Four of these in each spindle, 600 a year, stop a locknut from turning on its shaft by pressing on the unhardened M90x3 steel thread. Each sits in a 5 mm hole that slopes at 30 degrees to the shaft's axis; the flat tip of an M6 set screw pushes it from 9 mm away, measured along the hole to the thread's crest. The thread must survive so that the nut can later be removed and set again.

The pad has to give way before the thread does, so it is brass, C360, which beds into the steel crests without bruising them.

It is sawn from 4.8 mm rod, which slides in the 5 mm hole. A square-ended pad would touch the sloping thread on one edge only. I therefore mitre one end at 30 degrees to the pad's own axis, so the face lies along the shaft. The cut makes an oval 4.8 mm wide and 9.6 mm long, which spans about three thread pitches. Length on the centre line is 9 mm, to fill the space up to the screw; the long side is about 13 mm. The other end stays square for the screw's tip. Two saw cuts make the part, with no turning.

The model, in CadQuery:

```python
"""Locking pad."""

from math import cos, radians, sin
import cadquery as cq

NUT_THREAD = 90
LOCK_CIRCLE = 107
LOCK_TILT = 30
LOCK_L = 6
LOCK_SUNK = 2
PAD_D = 4.8
PAD_L = (LOCK_CIRCLE - NUT_THREAD) / 2 / sin(radians(LOCK_TILT)) - LOCK_SUNK - LOCK_L

tilted = cq.Plane(
    origin=(0, 0, -PAD_L),
    xDir=(0, 1, 0),
    normal=(cos(radians(LOCK_TILT)), 0, sin(radians(LOCK_TILT))),
)
below = cq.Workplane(tilted).rect(4 * PAD_L, 4 * PAD_L).extrude(-2 * PAD_L)

pad = cq.Workplane("XY").circle(PAD_D / 2).extrude(-2 * PAD_L).cut(below)

result = pad
```
